Each head suspension in a disk drive is fixed to an arm tip by this part. The arm is aluminium, 0.8 mm thick (0.65 at the topmost tip), 5.4 mm wide, with a 2.2 mm hole; the middle arm takes one suspension from each side in the same hole. The suspension's spring leaf, 0.05 mm thick and 4.4 mm wide, is attached on the face toward the platter, which spins 0.8 mm from the arm. The leaf must start to flex no nearer than 2.4 mm from the hole's centre. The joint must not slip at seeks of 66,000 rad/s² or under a 250 g shock, about 0.2 N. Eight million are needed a year, and nothing may shed particles.

Screws or rivets don't fit in 0.8 mm, and glue may creep, so I swage. A thin collar stands in the arm's hole, and a ball pushed through widens it until it grips.

The collar is 2.16 mm across, which gives 0.04 mm of play for assembly, with a 1.96 mm bore for the ball. It is 0.35 mm high. Two of them from opposite sides take 0.7 of the middle arm's 0.8 mm, so they never meet.

The plate is 4.8 mm square and 0.2 mm thick. Its edge lies 2.4 mm from the centre and clamps the leaf exactly up to where it may flex. Stainless 304 is soft enough to draw and to swage, and can be laser-welded to the leaf. At eight million a year it runs through a progressive die and is tumbled, so that no burr can come loose.

The model, in FreeCAD:

```python
"""Swage plate."""

import FreeCAD as App
import Part
from FreeCAD import Vector

SWAGE_D = 2.2
SWAGE_W = 4.8
SWAGE_T = 0.2
SWAGE_COLLAR = 0.35
SWAGE_PLAY = 0.04  # of the collar in the arm, until a ball widens it

d = SWAGE_D - SWAGE_PLAY

plate = Part.makeBox(
    SWAGE_W, SWAGE_W, SWAGE_T, Vector(-SWAGE_W / 2, -SWAGE_W / 2, -SWAGE_T)
)
corners = [e for e in plate.Edges if abs(e.tangentAt(e.FirstParameter).z) > 0.9]
plate = plate.makeFillet(0.5, corners)

collar = Part.makeCylinder(d / 2, SWAGE_COLLAR)
hole = Part.makeCylinder(
    (d - SWAGE_T) / 2, SWAGE_T + SWAGE_COLLAR + 2, Vector(0, 0, -SWAGE_T - 1)
)
plate = plate.fuse(collar).cut(hole).removeSplitter()

result = plate
Part.show(result)
```
